500 a year: the structural floor of a SCARA's outer arm. Datum: elbow axis, x to the quill, z 0 lies 13 mm above the inner arm. In mm.

- Elbow reducer Ø90 from below on z 15: twelve M3 on Ø84 from 15°. Motor flange on z 26: pilot Ø60, M4 on Ø76 at 25/155/205/335°.
- Quill at x 275, parallel to the elbow. Lower nut Ø56 on z 25: six M4 on Ø64. Upper carrier, spigot Ø82, on z 73: M5 on Ø94 at 0/130/230°.
- Shaft housing Ø34 at x 175.8 on z 16, sliding ±2, four M4 on Ø50 at 25/155/205/335°; its belt runs to the quill at z −9.5 to 5.5.
- Motor plates on z 56 (+y) and 109 (−y): M4 at (125, ±27), (125, ±56), (40, ±53). Motors need cooling.
- Cover on z 72: M4 at (224, ±57), (−14, ±52).
- Harness bracket on z 72: M4 at (−51, ±10), (6, ±51). Earth screws on z 60: M4 at (−33, ±42).
- Belt guard from below on z 0: M4 at (275, ±50.5).
- Elbow stop, just past the travel of ±150°: M10 screw on the inner arm's centreline at radius 57, 35 kN; its head Ø16, in a rubber ring Ø22, reaches up to z −3.
- Payload 10 kg, torque 73 N m.

Seats at many heights, mostly open upward, suit a sand casting in A356 with posts rising from one floor. The tub is 72 mm deep with walls from 6 mm.

The floor is 7 mm thick at the elbow and 14 mm from x 146 forward. The lower belt needs a tunnel 8 mm deep there, which would cut through a 7 mm floor; this way 6 mm remain. Webs tie the three carrier posts to the lower nut's boss.

Parallel axes depend on the machining. Four ring pads underneath, 1 mm high, are faced with the reducer's seat. The frame then stands with them on 15 mm risers, as the stop lug reaches 10 mm lower than the pads, while both quill seats are bored in line.

Under the motors a pad has nine slots, 6 mm deep, for cooling. The stop lug at its root is 18 × 34 mm and 11 high, so it stays 2 mm above the inner arm. At 35 kN it shears at about 57 MPa on average and 85 MPa at its middle. A356 as cast yields in shear at about 48 MPa, so the casting must be heat-treated to T6, which bears about 95 MPa.

CAD program (build123d, mm):

```python
"""Outer frame."""

import functools
import math
from build123d import *

UP = (Align.CENTER, Align.CENTER, Align.MIN)
SUB = Mode.SUBTRACT


def ring(radius, count, start=0, centre=(0, 0)):
    """Points evenly spaced on a circle."""
    return spokes(radius, [start + 360 * k / count for k in range(count)], centre)


def spokes(radius, angles, centre=(0, 0)):
    return [(centre[0] + radius * math.cos(math.radians(a)), centre[1] + radius * math.sin(math.radians(a))) for a in angles]


def both_sides(*points):
    return [(x, side * y) for x, y in points for side in (1, -1)]


def belt_centres(pitch, teeth, large, small):
    """Distance of two pulleys at which a belt of so many teeth is taut."""
    r1, r2 = large * pitch / math.tau, small * pitch / math.tau
    c = pitch * teeth / 3
    for _ in range(20):
        a = math.asin((r1 - r2) / c)
        c = (pitch * teeth - r1 * (math.pi + 2 * a) - r2 * (math.pi - 2 * a)) / (2 * math.cos(a))
    return c


OUTER_L = 275
INNER_Z, OUTER_Z = 195, 278  # undersides of the two arms above the table
PITCH = {3: 0.5, 4: 0.7, 5: 0.8, 10: 1.5, 12: 1.75}
THREAD_L, SHORT_THREAD = {4: 10, 5: 10, 12: 28}, 8  # of blind holes
EDGE = 0.5  # lead-in chamfer
J2_GEAR = dict(ratio=50, od=90, length=34, ring=19, spline=70, flex=50, outer=42, inner=31, screw=3, seals=(53, 64), hub=(23, 41), washer=23)
GEAR_SCREWS = 12
GEAR_START = 15
ELBOW_SEAT_Z = 64
MARK_W = 2
MARK_H = 5
BELT_5 = dict(pitch=5, width=15, line=0.57, back=1.2, tooth=(1.49, 2.06), groove=1.51, tip=0.45, depth=2.06, face=15)
SECOND_BELT = dict(BELT_5, teeth=73, large=48, small=16, z=-2)


def span(belt):
    return belt_centres(belt["pitch"], belt["teeth"], belt["large"], belt["small"])


QUILL = (OUTER_L, 0)
REAR_X, REAR_R, NOSE_X, NOSE_R, FLANK_R = -7, 62, 292, 52, 600  # outline at the frame's top
FRAME_H, FRAME_DRAFT = 72, 2.3
FRAME_WALL, FRAME_FLOOR, FRONT_FLOOR, FRONT_FLOOR_X = 6, 7, 14, 146
MOTOR_Y = 32
IDLER = (OUTER_L - span(SECOND_BELT), 0)
J2_GEAR_Z = INNER_Z + ELBOW_SEAT_Z - OUTER_Z
J2_SEAT_Z = J2_GEAR_Z + J2_GEAR["length"]
J2_BOSS_D, J2_BOSS_Z, J2_BORE = 100, 26, 60
J2_RING_SCREWS = ring(J2_GEAR["outer"], GEAR_SCREWS, GEAR_START)
J2_FLANGE_SCREWS = spokes(38, (25, 155, 205, 335))
J3_POST_Z, J4_POST_Z, FRAME_POST_D = 109, 56, 13
PLATE_SLOTS = [(42, -5), (42, 24), (-43, 21)]  # from the motor, y outward
MOTOR_X = 83
J4_POSTS = [(MOTOR_X + x, MOTOR_Y + y) for x, y in PLATE_SLOTS]
J3_POSTS = [(x, -y) for x, y in J4_POSTS]
TUNNEL_R1, TUNNEL_R2, TUNNEL_Z = 19.5, 43, 8  # room of the lower belt
IDLER_PAD_D, IDLER_PAD_Z, IDLER_HOLE = 64, 16, 38
IDLER_SCREWS = spokes(25, (25, 155, 205, 335))
NUT_BOSS_D, NUT_BOSS_Z = 76, 25
CARRIER_SCREWS = spokes(47, (0, 130, 230))
CARRIER_Z = 73
CARRIER_LOBE = 15
CARRIER_PILOT, CARRIER_PILOT_H = 82, 3  # bored into the three posts in one set-up with the spline nut's seat
COVER_SCREWS = both_sides((224, 57), (-14, 52))
BRACKET_SCREWS, CHEEK_SCREWS = both_sides((-51, 10)), both_sides((6, 51))
FRAME_EARTHS, FRAME_EARTH_Z, EARTH_BOSS_D = both_sides((-33, 42)), 60, 11
FRAME_MARK = (REAR_X - REAR_R - FRAME_DRAFT + 0.2, 0)  # zero of J2
FIXTURE_HOLES, FIXTURE_HOLE_D = both_sides((72, 56), (198, 50)), 6.6  # hold the casting on the mill, then vent it
DATUM_D, DATUM_BORE, DATUM_H = 22, 12, 1  # ring pads round them, faced with the J2 seat; the frame stands on them when the quill's seats are bored
GUARD_SCREWS = both_sides((OUTER_L, 50.5))
FIN_X, FIN_HALF, FIN_H, FIN_NOSE = (64, 112), 35, 7, 16
FIN_PITCH, FIN_GAP, FIN_COUNT = 5, 3, 9
LUG_X, LUG_HALF, LUG_H = 47, 17.2, 11  # meets the J2 stop
NUT_RING_D = 56
NUT_SCREWS = ring(32, 6, 30)


def level(z):
    return Plane.XY.offset(z)


def holes(points, d, low, high, mode=SUB):
    """Upright round holes, or with Mode.ADD pins, between two heights."""
    with Locations(*[(x, y, min(low, high)) for x, y in points]):
        Cylinder(d / 2, abs(high - low), align=UP, mode=mode)


def drilled_depth(m, thread):
    return thread + 3 * PITCH[m]


def tapped(points, m, face, thread):
    """Blind tapped holes from a face; a negative thread length runs down."""
    holes(points, m, face, face + thread)
    holes(points, m - PITCH[m], face, face + math.copysign(drilled_depth(m, abs(thread)), thread))


def bosses(points, d, top, root, draft=1.5, mode=Mode.ADD):
    """Cast bosses of diameter d at their free end, growing to the root."""
    grown = d / 2 + abs(top - root) * math.tan(math.radians(draft))
    with Locations(*[(x, y, min(top, root)) for x, y in points]):
        Cone(*((grown, d / 2) if top > root else (d / 2, grown)), abs(top - root), align=UP, mode=mode)


def lead_in(at, d, face, way):
    """Chamfers the mouth of a bore that runs up (1) or down (-1) from a face."""
    bosses([at], d - 2 * EDGE, face + way * 2 * EDGE, face, 45, mode=SUB)


def stadium(r1, r2, length, z=0, start=0):
    """Two circles on the x axis and the tangents between them."""
    s = (r1 - r2) / length
    c = math.sqrt(1 - s * s)
    a, b = (start + r1 * s, r1 * c), (start + length + r2 * s, r2 * c)
    with BuildSketch(level(z)) as outline:
        with BuildLine():
            Line(b, a)
            ThreePointArc(a, (start - r1, 0), (a[0], -a[1]))
            Line((a[0], -a[1]), (b[0], -b[1]))
            ThreePointArc((b[0], -b[1]), (start + length + r2, 0), b)
        make_face()
    return outline.sketch


def shifted(points, by):
    return [(x + by[0], y + by[1]) for x, y in points]


def frame_outline(inset, z=0):
    """Rear arc, nose arc and the two long flanks that touch both."""
    a, b, length = FLANK_R - REAR_R, FLANK_R - NOSE_R, NOSE_X - REAR_X
    along = (a * a - b * b + length * length) / (2 * length)
    centre, radius = Vector(REAR_X + along, -math.sqrt(a * a - along * along)), FLANK_R - inset
    rear, nose = [centre + (Vector(x, 0) - centre).normalized() * radius for x in (REAR_X, NOSE_X)]
    flank = [(p.X, p.Y) for p in (rear, centre + Vector(0, radius), nose)]
    other = [(x, -y) for x, y in flank[::-1]]
    with BuildSketch(level(z)) as outline:
        with BuildLine():
            ThreePointArc(*flank)
            ThreePointArc(flank[2], (NOSE_X + NOSE_R - inset, 0), other[0])
            ThreePointArc(*other)
            ThreePointArc(other[2], (REAR_X - REAR_R + inset, 0), flank[0])
        make_face()
    return outline.sketch


def wall_boss(at, toward, d, top):
    """A boss that a web of its own width ties to the wall."""
    with BuildPart() as boss:
        with BuildSketch(level(top)):
            with Locations(Location(at, toward)), Locations((15, 0)):
                SlotCenterToCenter(30, d)
        extrude(amount=2 - top, taper=-1.5)
    return boss.part


def tunnel_outline(inset, z):
    return stadium(TUNNEL_R1 - inset, TUNNEL_R2 - inset, OUTER_L - IDLER[0], z, IDLER[0])


CARRIER_POSTS = shifted(CARRIER_SCREWS, QUILL)


@functools.cache
def frame_casting():
    """The frame with its floor, bosses and posts, before any cut."""
    with BuildPart() as room:
        loft([frame_outline(FRAME_WALL + 1.5, FRAME_FLOOR), frame_outline(FRAME_WALL - 0.1, FRAME_H + 4)], ruled=True)
        fillet(room.edges().group_by(Axis.Z)[0], 4)
        with BuildSketch(Plane.XZ):
            Polygon((FRONT_FLOOR_X - 12, 0), (400, 0), (400, FRONT_FLOOR), (FRONT_FLOOR_X, FRONT_FLOOR), align=None)
        extrude(amount=90, both=True, mode=SUB)
        for x, y in COVER_SCREWS:
            add(wall_boss((x, y), math.copysign(90, y), FRAME_POST_D, FRAME_H), mode=SUB)
        add(wall_boss(CARRIER_POSTS[0], 0, CARRIER_LOBE - 1, FRAME_H - 6), mode=SUB)
        for x, y in BRACKET_SCREWS:
            add(wall_boss((x, y), 180, 10, FRAME_H), mode=SUB)
        for x, y in CHEEK_SCREWS:
            add(wall_boss((x, y), math.copysign(90, y), 10, FRAME_H), mode=SUB)
        for x, y in FRAME_EARTHS:
            add(wall_boss((x, y), math.copysign(125, y), EARTH_BOSS_D, FRAME_EARTH_Z), mode=SUB)
        for x, y in J4_POSTS[1:] + J3_POSTS[1:]:
            add(wall_boss((x, y), math.copysign(90, y), FRAME_POST_D - 4, J4_POST_Z - 8 if x > MOTOR_X else J2_BOSS_Z - 2), mode=SUB)
    with BuildPart() as frame:
        loft([frame_outline(-FRAME_DRAFT, 0), frame_outline(0, FRAME_H)], ruled=True)
        add(room.part, mode=SUB)
        bosses([(0, 0)], J2_BOSS_D, J2_BOSS_Z, 2)
        bosses([IDLER], IDLER_PAD_D, IDLER_PAD_Z, 2)
        bosses([QUILL], NUT_BOSS_D, NUT_BOSS_Z, 2)
        bosses(J3_POSTS, FRAME_POST_D, J3_POST_Z, 2, 1.2)
        bosses(J4_POSTS, FRAME_POST_D, J4_POST_Z, 2, 1.2)
        bosses(CARRIER_POSTS, CARRIER_LOBE, CARRIER_Z, 2, 1.2)
        for post, (x, y) in zip(CARRIER_POSTS, CARRIER_SCREWS):  # webs from the posts to the nut's boss
            add(wall_boss(post, math.degrees(math.atan2(-y, -x)), CARRIER_LOBE, NUT_BOSS_Z))
        loft([tunnel_outline(0, 0), tunnel_outline(0.3, TUNNEL_Z)], ruled=True, mode=SUB)
        with BuildSketch(Plane.XZ):  # cooling pad under the J3 and J4 motors
            Polygon((FIN_X[0] - 0.5, 0), (FIN_X[0], -FIN_H), (FIN_X[1], -FIN_H), (FIN_X[1] + FIN_NOSE, 0), align=None)
        extrude(amount=FIN_HALF, both=True)
        with BuildSketch():  # stop lug
            with Locations(((LUG_X + FIN_X[0] + 1) / 2, 0)):
                RectangleRounded(FIN_X[0] + 1 - LUG_X, 2 * LUG_HALF, 2)
        extrude(amount=-LUG_H, taper=2)
        bosses(FIXTURE_HOLES, DATUM_D, -DATUM_H, 0, 5)
        bosses(FIXTURE_HOLES, DATUM_BORE, 0, -DATUM_H, 5, mode=SUB)
    return frame.part


FIN_SLOTS = [FIN_X[0] + 4.5 + k * FIN_PITCH for k in range(FIN_COUNT)]

with BuildPart() as frame:
    add(frame_casting())
    with Locations(*[(x, 0, -FIN_H) for x in FIN_SLOTS]):
        Box(FIN_GAP, 2 * FIN_HALF + 2, FIN_H - 1, align=UP, mode=SUB)
    holes([(0, 0)], J2_GEAR["od"], 0, J2_SEAT_Z)
    holes([(0, 0)], J2_BORE, 0, J2_BOSS_Z)
    holes([IDLER], IDLER_HOLE, 0, IDLER_PAD_Z)
    holes([QUILL], NUT_RING_D, 0, NUT_BOSS_Z)
    holes([QUILL], CARRIER_PILOT, CARRIER_Z - CARRIER_PILOT_H - 1, CARRIER_Z)
    lead_in(QUILL, CARRIER_PILOT, CARRIER_Z, -1)
    lead_in((0, 0), J2_GEAR["od"], 0, 1)
    lead_in((0, 0), J2_BORE, J2_BOSS_Z, -1)
    lead_in(QUILL, NUT_RING_D, NUT_BOSS_Z, -1)
    holes(FIXTURE_HOLES, FIXTURE_HOLE_D, -DATUM_H, FRONT_FLOOR + 1)
    holes(J2_RING_SCREWS, 3, J2_SEAT_Z, J2_BOSS_Z)
    holes(J2_FLANGE_SCREWS, 4, J2_SEAT_Z, J2_BOSS_Z)
    holes(shifted(IDLER_SCREWS, IDLER), 4, 0, IDLER_PAD_Z)
    holes(shifted(NUT_SCREWS, QUILL), 4, 0, NUT_BOSS_Z)
    tapped(J3_POSTS, 4, J3_POST_Z, -THREAD_L[4])
    tapped(J4_POSTS, 4, J4_POST_Z, -THREAD_L[4])
    tapped(CARRIER_POSTS, 5, CARRIER_Z, -THREAD_L[5])
    tapped(COVER_SCREWS + BRACKET_SCREWS + CHEEK_SCREWS, 4, FRAME_H, -THREAD_L[4])
    tapped(GUARD_SCREWS, 4, 0, SHORT_THREAD)
    tapped(FRAME_EARTHS, 4, FRAME_EARTH_Z, -THREAD_L[4])
    holes([FRAME_MARK], MARK_W, 0, MARK_H)

result = frame.part
```
